- Carries the magnet rotor of an exoskeleton's knee motor and turns a ball screw, a brake disc and an encoder.
- Datum: the end face of the drive's housing; heights along the axis.
- Ball screw: an 8 mm end up to 40 mm height, with a 3 mm cross hole at 27 mm and two flats at right angles to it, 3.6 mm from the axis. Its locknut ends at 23 mm.
- Rotor: 26 mm bore, from 31 to 67 mm.
- Upper bearing: 8 x 16 x 5 mm, from 73 to 78 mm.
- Brake disc: 8 mm bore with a flat 3.2 mm from the axis, between 83 and 94 mm.
- Encoder hub: 8 mm bore, 113 to 117.5 mm.
- Torque up to 2 N m, reversing at every step. No play between motor and screw.
- 200 a year.

Between motor and screw there is no room for a coupling, so the shaft is the coupling. Its foot, 28 mm across, has an 8 mm bore for the screw's end. A 3 mm pin through both carries the torque: 2 N m over 8 mm is 250 N a side, or 35 MPa in the pin. Two M4 set screws on the flats take up the play that would hammer at each reversal.

I turn it from 7075-T6, with the rotor seat and the bearing journal in one clamping so that the rotor runs true. The rotor stands on a shoulder at 31 mm and is bonded on two 25.97 mm lands. Between them the shaft is waisted to 16 mm, which saves 18 g.

The journal is 8.005 mm, a light press for the bearing. Above it the shaft drops to 7.98 mm, so bearing, brake disc and encoder slide on from the top. A milled flat drives the disc; 2 N m twist this end with about 27 MPa at the flat.

CAD program (FreeCAD, mm):

```python
"""Knee rotor shaft."""

import FreeCAD as App
import Part
from FreeCAD import Vector

LEAD_IN = 0.4
PIN_SEAT = {3: 2.98, 5: 4.98, 8: 7.98}  # reamed for pressed m6 dowel pins
CAN_TOP = 80.5
STATOR_Z = 31
ROTOR_BORE, ROTOR_FOOT, ROTOR_SET_Z = 26, 23.5, 27
ROTOR_WAIST = (16, 41, 60)
ROTOR_JOURNAL = 8.005
BRAKE_HEIGHT = 32
X, Y, Z = Vector(1, 0, 0), Vector(0, 1, 0), Vector(0, 0, 1)


def turned(profile):
    """Revolves corners (radius, z) about Z."""
    points = [Vector(radius, 0, z) for radius, z in profile]
    face = Part.Face(Part.makePolygon(points + points[:1]))
    return face.revolve(Vector(0, 0, 0), Z, 360)


brake = BRAKE_HEIGHT

top, r, (waist, low, high) = CAN_TOP + 5 + brake, ROTOR_BORE / 2 - 0.015, ROTOR_WAIST
shaft = turned([
    (0, ROTOR_FOOT), (14, ROTOR_FOOT), (14, STATOR_Z), (r, STATOR_Z),
    (r, low), (waist / 2, low), (waist / 2, high), (r, high),
    (r, 67.5), (r - 0.5, 68), (5, 68), (5, 73),
    (ROTOR_JOURNAL / 2, 73), (ROTOR_JOURNAL / 2, 78), (3.99, 78.5),
    (3.99, top - LEAD_IN), (4 - LEAD_IN, top), (0, top),
])

# bored seat with a lead-in
shaft = shaft.cut(turned([
    (0, ROTOR_FOOT), (4 + LEAD_IN, ROTOR_FOOT), (4, ROTOR_FOOT + LEAD_IN), (4, 43), (0, 43),
]))

# cross holes through the foot
shaft = shaft.cut(Part.makeCylinder(PIN_SEAT[3] / 2, 30, Vector(-15, 0, ROTOR_SET_Z), X))
shaft = shaft.cut(Part.makeCylinder(4 / 2, 30, Vector(0, -15, ROTOR_SET_Z), Y))

if brake:
    # flat that drives the brake disc
    shaft = shaft.cut(Part.makeBox(10, 5 - 3.2, top - (CAN_TOP + 1), Vector(-5, 3.2, CAN_TOP + 1)))

result = shaft
Part.show(result)
```
